Each wheel of a hand-pushed beam trolley turns on a fixed stub, held at one end in a frame. Design that stub. Distances run from the frame's inner face, positive toward the wheel.
- Frame: 12 mm thick, hole 24.5 mm, countersunk to 26.2 mm on the wheel's side.
- Outside it: an M24 nut 19 mm high, tightened to 200 N m, and a lock nut 6.5 mm high. The wheel hides the other end, so the stub must be held from the nut's side.
- Two taper roller bearings, 25 mm bore, at 6 to 21 and 27.5 to 42.5 mm.
- Then a 0.5 mm shim and a 25 × 1.2 mm circlip.
- A 37 mm lip seal at 1 to 5 mm.
- A closed cap, its inside at 46.8 mm.
- Load: 7.4 kN across the axis at 30.5 mm, at worst at 39 mm; 1.5 times at proof.
- 1,200 a year, for gritty air.

A stub held at one end needs a broad foot. I give it a shoulder 37 mm in diameter and 6 mm thick, which the nut draws against the frame. At 200 N m the nut pulls with about 42 kN, enough to keep the shoulder from lifting under the 226 N m of the rated load. The same shoulder locates the first bearing and is ground for the lip seal.

Where the journal leaves the shoulder, it bends with 7.4 × 24.5 = 181 N m, or 118 MPa, and 160 MPa with the load at its worst place. 42CrMo4 bar, bought hardened and tempered, has ample strength for proof as well. The journal is ground to 24.99 mm, grooved for the circlip, and ends at 46 mm, just short of the cap.

The tail is 39 mm long, to cover frame and both nuts. Its thread starts inside the frame's thickness, so the nut can pull up fully. A 12 mm hex socket broached in its end holds the stub during tightening.

CAD program (OpenSCAD, mm):

```openscad
// Axle. The shoulder bears on the frame at z = 0.

$fn = 96;

EDGE = 0.5;  // small chamfers and radii
BEARING_BORE = 25;
BEARING_T = 15;
JOURNAL_D = BEARING_BORE - 0.01;  // g6
SHOULDER_D = 37;  // the seal runs on it
SHOULDER_T = 6;
SEAL_LEAD = 2;
SEAL_LEAD_DEEP = 0.75;
RIB_W = 6.5;
RIB_FROM = SHOULDER_T + BEARING_T;
RIB_TO = RIB_FROM + RIB_W;
SHIM_T = 0.5;
SHAFT_CLIP_AT = RIB_TO + BEARING_T + SHIM_T;
SHAFT_CLIP_T = 1.2;  // DIN 471 25 x 1.2
SHAFT_GROOVE_D = 23.9;
SHAFT_GROOVE_W = 1.3;
SHAFT_GROOVE_TO = SHAFT_CLIP_AT + SHAFT_CLIP_T;
AXLE_TO = 46;
TAIL_D = 24;
TAIL_L = 39;
TAIL_LEAD = 2;
TAIL_R = 1;
SOCKET_AF = 12;  // a hex key in the tail holds the axle against its nut
SOCKET_DEEP = 10;
SOCKET_PILOT = 12.2;
PILOT_DEEP = 12;
eps = 0.01;

// points of an arc about c, from angle a to angle b
function arc(c, r, a, b, n = 24) =
    [for (i = [0 : n]) let (t = a + (b - a) * i / n) c + r * [cos(t), sin(t)]];

// half section: x is the radius, y the height
module profile() {
    difference() {
        polygon(concat(
            [[0, -TAIL_L],
             [TAIL_D / 2 - TAIL_LEAD, -TAIL_L],
             [TAIL_D / 2, -TAIL_L + TAIL_LEAD]],
            arc([TAIL_D / 2 + TAIL_R, -TAIL_R], TAIL_R, 180, 90),
            [[SHOULDER_D / 2, 0],
             [SHOULDER_D / 2, SHOULDER_T - SEAL_LEAD],
             [SHOULDER_D / 2 - SEAL_LEAD_DEEP, SHOULDER_T]],
            arc([JOURNAL_D / 2 + EDGE, SHOULDER_T + EDGE], EDGE, 270, 180),
            [[JOURNAL_D / 2, AXLE_TO - EDGE],
             [JOURNAL_D / 2 - EDGE, AXLE_TO],
             [0, AXLE_TO]]
        ));
        translate([SHAFT_GROOVE_D / 2, SHAFT_GROOVE_TO - SHAFT_GROOVE_W])
            square([SHOULDER_D / 2, SHAFT_GROOVE_W]);
    }
}

module socket() {
    translate([0, 0, -TAIL_L - eps]) {
        cylinder(d = SOCKET_PILOT, h = PILOT_DEEP + eps);
        cylinder(r = SOCKET_AF / 2 / cos(30), h = SOCKET_DEEP + eps, $fn = 6);
    }
}

module axle() {
    difference() {
        rotate_extrude() profile();
        socket();
    }
}

axle();
```
